- Carries a small gripper, a depth camera and an interface box on a robot's wrist.
- Datum: the wrist flange's face, z outward, x ahead.
- Flange to ISO 9409-1-50-4-M6: recess 31.5 mm, four M6 threads on a 50 mm circle at 45°, 6 mm pin hole at (-25, 0). It is 67 mm across behind z = -6. A plug on its side begins at z = -15.
- Gripper foot: seat at z = 45, x = -32 to -8, 21 mm wide, two M3 screws at (-25, ±5.5). The gripper's wide plate begins at z = 54.5.
- Camera (70 g) and box (50 g) mount against x = 65, each by two M3 screws at y = ±16, at z = 37 and z = 9.
- Load: a 0.5 kg item held at z = 138, or 0.7 N m at the flange. Knocks against stems.
- 100 a year; damp air.

Three units at different heights and angles have to hang on one flange. At 100 a year a mould with slides for such a shape would hardly pay, and PA12 printed from powder makes the cup, the gripper's column and the camera bracket in one piece.

The item loads the column's 15 x 21 mm foot with 4.9 N x 129 mm = 0.63 N m, under 1 N/mm². Stiffness against knocks decides the sizes: a 9 mm floor, and a rim 3 mm thick up to z = 49.

Nylon creeps under bolts. The four flange holes are therefore 10.2 mm, for 10 mm steel sleeves that take the M6 clamping. Each sleeve is 9 mm long under a head 14 mm across and 1 mm thick, which holds the piece down; an M6 cap screw's own 10 mm head would pass through the hole. A 31.2 mm spigot and a 5.7 mm pin locate the piece, both loose enough for a printed surface.

A skirt reaches back round the flange with 0.4 mm of play and stops at z = -14, 1 mm short of the plug. The M3 holes are 4 mm, for threaded inserts, since the units come off for service.

CAD program (CadQuery, mm):

```python
"""Tool adapter."""

import cadquery as cq

FLANGE_D = 67
ISO_PCD = 50
ISO_RECESS = 31.5
ADAPTER_D, ADAPTER_TOP, ADAPTER_END, ADAPTER_FLOOR, FOOT_SEAT, FOOT_HEEL, FOOT_SCREWS = 84, -14, 49, 9, 45, -32, [(-25, -5.5), (-25, 5.5)]
LIMITER_HOLE = 10.2
CAMERA_X = 65
CAMERA_Z = 37
HUB_BOX_Z = 9
CAMERA_SCREW_Y = 16
GRIP_X = -8


def block(x0, x1, y0, y1, z0, z1):
    return cq.Workplane(origin=(x0, y0, z0)).box(x1 - x0, y1 - y0, z1 - z0, centered=False)


CAMERA_SCREWS = [(s * CAMERA_SCREW_Y, z) for z in (CAMERA_Z, HUB_BOX_Z) for s in (-1, 1)]


def make_adapter():
    r, bore = ADAPTER_D / 2, FLANGE_D / 2 + 0.4
    spigot = ISO_RECESS / 2 - 0.15

    # round body, with its square outer corners broken
    body = (
        cq.Workplane("XZ")
        .polyline([(0, -3), (spigot, -3), (spigot, 0), (bore, 0), (bore, ADAPTER_TOP), (r, ADAPTER_TOP), (r, ADAPTER_END), (r - 3, ADAPTER_END),
                   (r - 3, ADAPTER_FLOOR), (0, ADAPTER_FLOOR)])
        .close()
        .revolve(360, (0, 0), (0, 1))
        .edges("%CIRCLE")
        .filter(lambda e: round(e.Center().z) in (ADAPTER_TOP, -3, ADAPTER_END))
        .chamfer(0.6)
    )

    pin = cq.Workplane(origin=(-ISO_PCD / 2, 0, -4)).circle(5.7 / 2).extrude(4)
    foot = block(FOOT_HEEL + 1, GRIP_X - 8, -10.5, 10.5, ADAPTER_FLOOR, FOOT_SEAT)
    arm = block(r - 2.5, CAMERA_X - 5, -8, 8, 0, ADAPTER_END - 6)
    camera_plate = (
        cq.Workplane("YZ", origin=(CAMERA_X, 0, ADAPTER_END / 2 - 2))
        .rect(2 * CAMERA_SCREW_Y + 14, ADAPTER_END)
        .extrude(-6)
        .edges("|X")
        .fillet(3)
    )

    limiter_holes = (
        cq.Workplane()
        .polarArray(ISO_PCD / 2, 45, 360, 4)
        .circle(LIMITER_HOLE / 2)
        .extrude(ADAPTER_FLOOR)
    )
    foot_holes = cq.Workplane(origin=(0, 0, FOOT_SEAT)).pushPoints(FOOT_SCREWS).circle(2).extrude(-8)
    camera_holes = cq.Workplane("YZ", origin=(CAMERA_X, 0, 0)).pushPoints(CAMERA_SCREWS).circle(2).extrude(-6)

    return (
        body.union(pin)
        .union(foot)
        .union(arm)
        .union(camera_plate)
        .cut(limiter_holes)
        .cut(foot_holes)
        .cut(camera_holes)
    )


result = make_adapter()
```
